Each pole of our 50 A breaker has a small steel armature that a magnet pulls in on a short circuit. It needs something to hang on that lets it tilt 4.5° forward and brings it back, without a pin that could stick or rattle.

Take the hole in the copper strap below as datum. The strap is 12 mm wide and the hole is 3.1 mm. The armature stands upright behind it: 17 mm wide, 18 mm high and 2 mm thick, with its rear face 4 mm behind the hole and its lower edge 4 mm above the strap. It has a 3.1 mm hole on its centre line, 8.5 mm above the strap. A bimetal stands 5.5 mm ahead of the datum and must not be touched.

The strap runs warm. The armature moves only on a fault or in a test, but must then come back to the same place. We need 9,000 a year, three for each breaker.

A leaf spring can be hinge and return spring in one, with no play and nothing to lubricate. I make it an L of phosphor bronze, 9 mm wide and 0.25 mm thick, with one leg on the strap and the other on the armature's back. Each leg has a 3.1 mm hole for a rivet and ends 4.5 mm beyond its centre. That leaves 1 mm to the bimetal.

It is mainly the piece between the bend and the armature's lower edge that flexes, about 3.25 mm. Tilting by 4.5°, or 0.079 rad, strains it to 110,000 × 0.25 × 0.079 / (2 × 3.25) = about 330 MPa. Hard-rolled phosphor bronze springs back from that. At 0.5 mm thick the stress would double, and the magnet would have to overcome eight times the stiffness.

The bend has an inner radius of 0.5 mm, twice the thickness. At 9,000 a year the leaf is blanked, pierced and bent in a press tool. It needs no plating.

The part in OpenSCAD (millimetres):

```openscad
// Armature leaf. Y points ahead, toward the bimetal, and Z up.
// The datum, the hole in the strap, is at X = 0, Y = -47.5; the strap's top is at Z = 11.

$fn = 96;

CASE_FLOOR = 8;
STRAP_T = 3;
STRAP_TOP = CASE_FLOOR + STRAP_T;
MAGNET_T = 2;
FLAP_Y = -49.5;
LEAF_T = 0.25;
LEAF_W = 9;
FLAP_AT = FLAP_Y - MAGNET_T - LEAF_T / 2;
LEAF_RIVET = 3;
LEAF_RIVET_Y = -47.5;
LEAF_RIVET_Z = 19.5;

foot = STRAP_TOP + LEAF_T / 2;
end = 1.5 * LEAF_RIVET;
eps = 0.01;

function arc(centre, r, from, to, steps = $fn / 4) =
    [for (i = [0 : steps])
        let (a = from + (to - from) * i / steps)
        centre + r * [cos(a), sin(a)]];

// The section of a strip bent square, from the corner of its middle line
// to the ends of its two legs; radius is the inner one.
module folded(thickness, corner, right, top, radius) {
    t = thickness / 2;
    centre = corner + (radius + t) * [1, 1];
    polygon(concat(
        arc(centre, radius + thickness, 180, 270),
        [[right, corner[1] - t], [right, corner[1] + t]],
        arc(centre, radius, 270, 180),
        [[corner[0] + t, top], [corner[0] - t, top]]
    ));
}

module leaf() {
    difference() {
        rotate([90, 0, 90])
            linear_extrude(LEAF_W, center = true)
                folded(LEAF_T, [FLAP_AT, foot], LEAF_RIVET_Y + end, LEAF_RIVET_Z + end, radius = 2 * LEAF_T);

        translate([0, LEAF_RIVET_Y, STRAP_TOP - eps])
            cylinder(d = LEAF_RIVET + 0.1, h = LEAF_T + 2 * eps);

        translate([0, FLAP_AT, LEAF_RIVET_Z])
            rotate([90, 0, 0])
                cylinder(d = LEAF_RIVET + 0.1, h = 2 * LEAF_T, center = true);
    }
}

leaf();
```
